This cover closes the rod end of a clamp's air cylinder and joins it to the head. From the face that the tube stands on, the piston comes as near as 7 mm on the tube's side. The bore is a flat oval of 40 x 81 mm, sealed by a 2 mm O-ring. On the other side is the head, 50 x 95 mm, with a 28 mm socket, 8.5 mm deep, on the rod's axis. A 14 mm rod passes through, guided by a 20 x 10 mm bronze bush with a 26 x 3 mm flange towards the head, and sealed by a 14 x 20 x 4 mm lip seal. Four M6 rods pass at ±19 and ±42.5 mm. Air enters by a G1/4 port on one short side, at up to 8 bar. Tube and head may stand up to 30 mm apart. Annual quantity: 2,000.

At 2,000 a year a ribbed block with a cored air passage suits die casting in A380; milling is left for the fits and threads.

An oval spigot, 6 mm long and 0.15 mm clear of the bore all round, centres the tube and stays 1 mm short of the piston. Its groove leaves the 2 mm cord 1.5 mm of room, a squeeze of a quarter. Towards the head, a 27.95 mm pilot, 5 mm long, enters the socket. The bush's 3 mm flange fits in front of it with 0.5 mm to spare.

One 20 mm bore, 11.5 mm deep, holds both bush and seal, so they are in line: 7 mm for the bush and 4.5 mm for the seal. A 2 mm lip behind them keeps the seal from the cylinder.

The 25 mm thick block is hollowed from both sides round ribs, boss and port duct, which evens the walls for casting. Drafts of 1 degree or more release it.

The model, in FreeCAD:

```python
"""Front cover."""

import math
import FreeCAD as App
import Part
from FreeCAD import Vector

G14 = (13.157, 1.337, 11.8)
LEAD_IN = 0.4  # chamfer at the mouths of holes
PILOT_D, PILOT_L, PILOT_PLAY, ROD_CLEAR, ROD_LIP, ROD_GLAND = 28, 5, 0.05, 14.5, 2, 4.5
GUIDE_D = 20
GUIDE_L = 10
GUIDE_FLANGE_T = 3
COVER_W, COVER_H, COVER_R, TIE_X, TIE_Z = 50, 95, 4, 19, 42.5
COVER_T, FLOOR_T, WELL_FLOOR, OUTER_DRAFT, INNER_DRAFT = 25, 2.5, -1.8, 1, 2
RIM_X = 21.5
RIM_Z = 45
RIB_W = 4.4
BOSS_D = 33
CORNER_X = 13
CORNER_Z = 26
CORNER_R = 5
NUT_BOSS_R = 6.5
RIB_SINK = 1.5
CAST_R = 2
FLOOR_R = 1
WELL_R = 13
WELL_DRAFT = 20
EJECTOR_X, EJECTOR_Z, EJECTOR_D, EJECTOR_SINK = 17.2, 30.5, 5.5, 0.4
DUCT_R, DUCT_SHOULDER = 11.5, 13.5
PORT_Z, PORT_FACE_D, PORT_SINK, PORT_THREAD, PORT_DRILL, PASSAGE_D = 10, 19, 0.8, 12, 15, 11.2
CHAMBER_D = 21
TIE_CLEAR = 6.6
CUSHION_SEAL_D = 26
DISH_R = 16
DISH_FLOOR = -0.5
DISH_DRAFT = 5
SKIM_R, SKIM_HUB_D, SKIM_DEPTH = 16.8, 28, 1.5
PAD_CORE, DUCT_CORE, PORT_CORE = (19.5, 33.5, 5, 15.5), (8.8, 30.5, 4, 7), (11.5, 40.7, 4, 10)  # cored holes in the thick places: x, y, diameter, end
GUIDE_Z = COVER_T + PILOT_L + GUIDE_FLANGE_T - GUIDE_L
ROD_SEAL_Z = GUIDE_Z - ROD_GLAND
BORE_R = 20
BORE_FLAT = 41
SPIGOT_L = 6
SPIGOT_PLAY = 0.15
TUBE_GROOVE = (2.2, 2.6, 18.5)
TIES = [(i * TIE_X, k * TIE_Z) for i in (-1, 1) for k in (-1, 1)]


def outline(arcs, z, inset=0):
    """A closed wire through corner arcs (x, y, radius, start angle, end angle), moved inward by the inset.

    Arcs that run clockwise are hollow; a radius of 0 gives a sharp right angle.
    """
    corners = []
    for x, y, radius, start, end in arcs:
        if radius:
            reach = radius - inset if end > start else radius + inset
            angles = (start, (start + end) / 2, end)
        else:
            reach = -inset * math.sqrt(2)
            angles = ((start + end) / 2,)
        corners.append([Vector(x + reach * math.cos(math.radians(a)), y + reach * math.sin(math.radians(a)), z) for a in angles])
    edges = []
    for corner, following in zip(corners, corners[1:] + corners[:1]):
        if len(corner) == 3:
            edges.append(Part.Arc(*corner).toShape())
        if corner[-1].distanceToPoint(following[0]) > 1e-6:
            edges.append(Part.LineSegment(corner[-1], following[0]).toShape())
    return Part.Wire(edges)


def tapered(arcs, start, end, draft):
    """A body between two heights that narrows from start to end."""
    inset = abs(end - start) * math.tan(math.radians(draft))
    return Part.makeLoft([outline(arcs, start), outline(arcs, end, inset)], True, True)


def window(u0, u1, v0, v1, radius=0):
    """A rectangle between its edges."""
    return [
        (u1 - radius, v1 - radius, radius, 0, 90),
        (u0 + radius, v1 - radius, radius, 90, 180),
        (u0 + radius, v0 + radius, radius, 180, 270),
        (u1 - radius, v0 + radius, radius, 270, 360),
    ]


def oval(radius):
    """The flat oval of the cylinder, with this radius at its ends."""
    return [(0, BORE_FLAT / 2, radius, 0, 180), (0, -BORE_FLAT / 2, radius, 180, 360)]


def oval_plate(radius, start, height):
    return Part.Face(outline(oval(radius), start)).extrude(Vector(0, 0, height))


def over_boss(y):
    """The way from a straight edge at y over the boss and back to the edge, with rounded corners."""
    reach, level = BOSS_D / 2 + CAST_R, y + CAST_R
    x, turn = math.sqrt(reach**2 - level**2), math.degrees(math.asin(level / reach))
    return [
        (-x, level, CAST_R, 270, 360 - turn),
        (0, 0, BOSS_D / 2, 180 - turn, turn),
        (x, level, CAST_R, 180 + turn, 270),
    ]


def turned(*points):
    """A round body about Z from its half section (radius, z)."""
    section = [Vector(r, 0, z) for r, z in points]
    return Part.Face(Part.makePolygon(section + section[:1])).revolve(Vector(0, 0, 0), Vector(0, 0, 1), 360)


def bore(at, outward, *steps, mouth=LEAD_IN):
    """The tool for a stepped hole (diameter, depth), with a chamfered mouth."""
    points, top = [(0, 0), (steps[0][0] / 2 + mouth, 0)], mouth
    for d, depth in steps:
        points += [(d / 2, -top), (d / 2, -depth)]
        top = depth
    tool = turned(*dict.fromkeys(points), (0, -top))
    tool.Placement = App.Placement(Vector(*at), App.Rotation(Vector(0, 0, 1), Vector(*outward)))
    return tool


def tapped(at, outward, thread, length, drilled):
    return bore(at, outward, (thread[0], length), (thread[2], drilled))


def oval_groove(start, width, root):
    """The tool for a groove all round an oval, from z = start upward."""
    return oval_plate(BORE_R + 1, start, width).cut(oval_plate(root, start, width))


def rounded_end(core, end):
    """Rounds the edges of a core at the height of its end."""
    return core.makeFillet(FLOOR_R, [e for e in core.Edges if abs(e.CenterOfMass.z - end) < 0.01])


def cover_pockets():
    """The room between the rim, the boss, the ribs and the port duct of a cylinder cover."""
    slope = math.tan(math.radians(INNER_DRAFT))
    rib = RIB_W / 2 + CAST_R
    reach = BOSS_D / 2 + CAST_R
    far, turn = math.sqrt(reach**2 - rib**2), math.degrees(math.asin(rib / reach))
    rim_x, rim_z = RIM_X - CAST_R, RIM_Z - CAST_R
    inner_x, side_z = CORNER_X - CAST_R, CORNER_Z - CAST_R
    block_x, block_z = CORNER_X + CORNER_R, CORNER_Z + CORNER_R
    upper = [
        (rim_x, rib, CAST_R, 270, 360),
        (rim_x, side_z, CAST_R, 0, 90),
        (block_x, block_z, CORNER_R, 270, 180),
        (inner_x, rim_z, CAST_R, 0, 90),
        (-inner_x, rim_z, CAST_R, 90, 180),
        (-block_x, block_z, CORNER_R, 0, -90),
        (-rim_x, side_z, CAST_R, 90, 180),
        (-rim_x, rib, CAST_R, 180, 270),
    ] + over_boss(RIB_W / 2)
    lower = [
        (rib, -rim_z, CAST_R, 180, 270),
        (inner_x, -rim_z, CAST_R, 270, 360),
        (block_x, -block_z, CORNER_R, 180, 90),
        (rim_x, -side_z, CAST_R, 270, 360),
        (rim_x, -rib, CAST_R, 0, 90),
        (far, -rib, CAST_R, 90, 180 - turn),
        (0, 0, BOSS_D / 2, -turn, turn - 90),
        (rib, -far, CAST_R, 90 + turn, 180),
    ]

    # wells below the floor, on both sides of the lower rib
    funnel_r = WELL_R + 2 * FLOOR_R * math.tan(math.radians(WELL_DRAFT))
    funnel = tapered(oval(funnel_r), FLOOR_T + 2 * FLOOR_R, WELL_FLOOR - FLOOR_R, WELL_DRAFT)
    well = rounded_end(tapered(lower, COVER_T, WELL_FLOOR, INNER_DRAFT).common(funnel), WELL_FLOOR)

    # shallow relief over the ribs and corners
    sunk = COVER_T - RIB_SINK
    grow = RIB_SINK * math.tan(math.radians(2 * INNER_DRAFT))
    side = TIE_Z - NUT_BOSS_R / 2
    relief = tapered(window(-RIM_X, RIM_X, -side, side), COVER_T, sunk, 2 * INNER_DRAFT)
    relief = relief.cut([Part.makeCone(NUT_BOSS_R + grow, NUT_BOSS_R, RIB_SINK, Vector(x, y, sunk)) for x, y in TIES])
    relief = relief.fuse(tapered(window(-CORNER_X, CORNER_X, -RIM_Z, RIM_Z, CAST_R), COVER_T, sunk, 2 * INNER_DRAFT))
    relief = relief.cut(Part.makeCone(BOSS_D / 2 + grow, BOSS_D / 2, RIB_SINK, Vector(0, 0, sunk))).removeSplitter()

    ejectors = [
        Part.makeCylinder(EJECTOR_D / 2, EJECTOR_SINK, Vector(i * EJECTOR_X, k * EJECTOR_Z, sunk - EJECTOR_SINK))
        for i in (-1, 1)
        for k in (-1, 1)
    ]
    pocket = tapered(lower, COVER_T, FLOOR_T, INNER_DRAFT)
    room = tapered(upper, COVER_T, FLOOR_T, INNER_DRAFT)
    room = room.multiFuse([pocket, pocket.mirror(Vector(0, 0, 0), Vector(1, 0, 0)), relief] + ejectors).removeSplitter()

    # port duct and its shoulder
    foot = DUCT_R + 0.02 + (PORT_Z - WELL_FLOOR) * slope
    section = [
        Vector(-foot, 0, WELL_FLOOR),
        Vector(foot, 0, WELL_FLOOR),
        Vector(DUCT_R - 0.02, 0, PORT_Z + 1),
        Vector(0.02 - DUCT_R, 0, PORT_Z + 1),
    ]
    duct = Part.makeCylinder(DUCT_R, COVER_H / 2, Vector(0, 0, PORT_Z), Vector(0, 1, 0))
    duct = duct.fuse(Part.Face(Part.makePolygon(section + section[:1])).extrude(Vector(0, COVER_H / 2, 0)))
    shoulder = tapered(window(-CORNER_X - 1, CORNER_X + 1, CORNER_Z + 1, COVER_H), DUCT_SHOULDER, 0, -INNER_DRAFT)
    room = room.cut(duct).cut(shoulder).removeSplitter()
    room = rounded_end(room, FLOOR_T)
    return room.multiFuse([well, well.mirror(Vector(0, 0, 0), Vector(1, 0, 0))]).removeSplitter()


def round_core(x, y, d, start, end):
    """A tapered round core, rounded at its end."""
    height = end - start
    core = Part.makeCone(d / 2, d / 2 - height * math.tan(math.radians(INNER_DRAFT)), height, Vector(x, y, start))
    return rounded_end(core, end)


def cover_corings():
    """What thins a cover from the tube's side: a shallow relief, a dish under the port duct, and holes in the thick places."""
    skim_end = SKIM_DEPTH - SPIGOT_L
    hub_r = SKIM_HUB_D / 2
    hub = Part.makeCone(hub_r, hub_r + SKIM_DEPTH * math.tan(math.radians(DISH_DRAFT)), SKIM_DEPTH, Vector(0, 0, -SPIGOT_L))
    skim = rounded_end(tapered(oval(SKIM_R), -SPIGOT_L, skim_end, DISH_DRAFT).cut(hub), skim_end)

    edge = CUSHION_SEAL_D / 2
    figure = [
        (DISH_R - CAST_R, edge + CAST_R, CAST_R, 270, 360),
        (0, BORE_FLAT / 2, DISH_R, 0, 180),
        (CAST_R - DISH_R, edge + CAST_R, CAST_R, 180, 270),
    ] + over_boss(edge)
    dish = rounded_end(tapered(figure, -SPIGOT_L, DISH_FLOOR, DISH_DRAFT), DISH_FLOOR)

    holes = []
    for (x, y, d, end), start, ends in ((PAD_CORE, -1, (-1, 1)), (DUCT_CORE, DISH_FLOOR - 1, (1,)), (PORT_CORE, -1, (1,))):
        holes += [round_core(i * x, k * y, d, start, end) for i in (-1, 1) for k in ends]
    return skim.multiFuse([dish] + holes).removeSplitter()


def port_passage():
    """The cored passage from the port to the middle of a cover."""
    length, slope = COVER_H / 2, math.tan(math.radians(OUTER_DRAFT))
    return Part.makeCone(PASSAGE_D / 2 - length * slope, PASSAGE_D / 2, length, Vector(0, 0, PORT_Z), Vector(0, 1, 0))


def chamber(end):
    """The cored room in the boss of a cover, from the piston's side up to z = end."""
    return round_core(0, 0, CHAMBER_D, -SPIGOT_L, end)


def cover_block():
    return tapered(window(-COVER_W / 2, COVER_W / 2, -COVER_H / 2, COVER_H / 2, COVER_R), 0, COVER_T, OUTER_DRAFT)


def cover(chamber_end):
    """The cover without its pilot and the bore for bush, seal and rod: the casting, the oval spigot, the G1/4 port and the tie rod holes."""
    spigot = oval_plate(BORE_R - SPIGOT_PLAY, 0, -SPIGOT_L)
    spigot = spigot.makeChamfer(LEAD_IN, [e for e in spigot.Edges if abs(e.CenterOfMass.z + SPIGOT_L) < 0.01])
    part = cover_block().fuse(spigot).removeSplitter()
    start, width, root = TUBE_GROOVE
    part = part.cut(oval_groove(-start - width, width, root))
    for core in (cover_pockets(), cover_corings(), port_passage(), chamber(chamber_end)):
        part = part.cut(core)
    part = part.cut(bore((0, COVER_H / 2, PORT_Z), (0, 1, 0), (PORT_FACE_D, PORT_SINK), mouth=0))
    part = part.cut(tapped((0, COVER_H / 2 - PORT_SINK, PORT_Z), (0, 1, 0), G14, PORT_THREAD, PORT_DRILL))
    for x, y in TIES:
        part = part.cut(bore((x, y, 0), (0, 0, -1), (TIE_CLEAR, COVER_T)))
    return part.removeSplitter()


top = COVER_T + PILOT_L
pilot_r = (PILOT_D - PILOT_PLAY) / 2
pilot = turned((0, COVER_T), (pilot_r, COVER_T), (pilot_r, top - LEAD_IN), (pilot_r - LEAD_IN, top), (0, top))
part = cover(ROD_SEAL_Z - ROD_LIP).fuse(pilot)
part = part.cut(bore((0, 0, top), (0, 0, 1), (GUIDE_D, top - ROD_SEAL_Z), (ROD_CLEAR, top - ROD_SEAL_Z + ROD_LIP)))

result = part.removeSplitter()
Part.show(result)
```
